Rain is wiped off a camera window by an arm whose gearmotor sits inside the sealed head, and this part carries the turning through the wall. Distances are from the head's outer face. The motor's 6 mm shaft, with a flat, ends 11 mm inside. A polymer bush of 12.03 mm bore runs from 14 mm inside to 1 mm outside; the arm's hub has an 8 mm bore from 2 to 12 mm outside, and an M4 set screw 7 mm outside. Between 22 and 14 mm inside there is room for 26 mm diameter. A 3 mm pin at 8.5 mm radius, in line with the arm, has to reach back into a fixed stop plate 22 mm inside. A quarter turn from it, a 4 × 2 mm magnet must pass a sensor whose face lies at 13.5 mm radius, 12 to 22 mm inside. Torque is 0.5 N m, 1 at peak, over 170 degrees. Water must stay out. Make 60 a year.

Everything here lies round one axis, so it is a turned part. Stainless 303 cuts freely, doesn't rust in the bush and hardly disturbs the magnet.

The body is 11.95 mm and runs in the bush with 0.08 mm of play. A groove 9.6 mm across takes a 1.5 mm O-ring, which the bush squeezes by a fifth. The outer end steps down to 7.97 mm for the arm, whose set screw bears on the plain round. Tightened with 1 N m, it presses with about 1 / (0.2 × 0.004) = 1250 N, and at a friction of 0.15 on both sides that holds 2 × 0.15 × 1250 × 0.004 = 1.5 N m, above the peak of 1.

At the inner end a flange of 24 mm diameter and 6 mm thickness fills the room, with 1 mm free all round. It holds the stop pin in a reamed hole and the magnet in a pocket in its rim, 1.7 mm from the sensor. At 1 N m the pin meets its stop with 1 / 0.0085 = 118 N.

The motor's shaft enters a blind 6 mm bore, which ends short of the groove and so leaves no way for water. A cross-tapped M3 screw through the flange bears on its flat.

The model, in build123d:

```python
"""Wiper spindle. Lengthens the gearmotor's shaft through the bush; groove for a 9 x 1.5 O-ring, flange for the stop pin and the park magnet"""

from build123d import *

UP, DOWN = (0, 0, 1), (0, 0, -1)
STANDING = (Align.CENTER, Align.CENTER, Align.MIN)
CUT = Mode.SUBTRACT


def spot(point, way=UP, x=None):
    """A place whose Z points the given way: a screw's head, or the mouth of a hole."""
    return Location(Plane(point, x_dir=x, z_dir=way))


def outline(points, radii=()):
    """A polygon with a radius at each corner: one number for all, or a list with 0 for sharp ones."""
    radii = [radii] * len(points) if isinstance(radii, (int, float)) else radii
    clockwise = sum((q[0] - p[0]) * (q[1] + p[1]) for p, q in zip(points, [*points[1:], points[0]])) > 0
    with BuildSketch(mode=Mode.PRIVATE) as sketch:
        Polygon(*(points[::-1] if clockwise else points), align=None)
        for p, r in zip(points, radii):
            if r:
                fillet(sketch.vertices().sort_by_distance((*p, 0))[0], r)
    return sketch.sketch


def turned(*points, radii=(), mode=Mode.ADD):
    """Revolves an outline of (diameter, z) about Z."""
    revolve(Plane.XZ * outline([(d / 2, z) for d, z in points], radii), Axis.Z, mode=mode)


def round_bar(d, z0, z1, places=(Location(),), mode=Mode.ADD):
    with Locations(*[p * Pos(0, 0, min(z0, z1)) for p in places]):
        Cylinder(d / 2, abs(z1 - z0), align=STANDING, mode=mode)


def holes(places, d, depth, above=0):
    round_bar(d, -depth, above, places, CUT)


WIPER_FLANGE_D = 24
WIPER_FLANGE_Z = (-21, -15)
WIPER_PIN = (3, 8)
WIPER_PIN_R = 8.5
PARK_MAGNET, PARK_POCKET = spot((0, WIPER_FLANGE_D / 2, sum(WIPER_FLANGE_Z) / 2), (0, 1, 0)), (4.1, 2.2)
SPINDLE_SET_SCREW = spot((2.5, 0, sum(WIPER_FLANGE_Z) / 2), (1, 0, 0))
WIPER_PIN_HOLE = spot((-WIPER_PIN_R, 0, WIPER_FLANGE_Z[0]), DOWN)

d, (z0, z1) = WIPER_FLANGE_D, WIPER_FLANGE_Z
with BuildPart() as spindle:
    turned((0, z0), (d - 0.6, z0), (d, z0 + 0.3), (d, z1), (11.95, z1), (11.95, -5), (9.6, -5), (9.6, -3), (11.95, -3), (11.95, 1), (11, 2), (7.97, 2), (7.97, 11.5), (7, 12), (0, 12))
    holes([spot((0, 0, z0), DOWN)], 6, 13.5)
    holes([SPINDLE_SET_SCREW], 3, 1, d / 2)
    holes([WIPER_PIN_HOLE], WIPER_PIN[0], z1 - z0)
    holes([PARK_MAGNET], *PARK_POCKET)

result = spindle.part
```
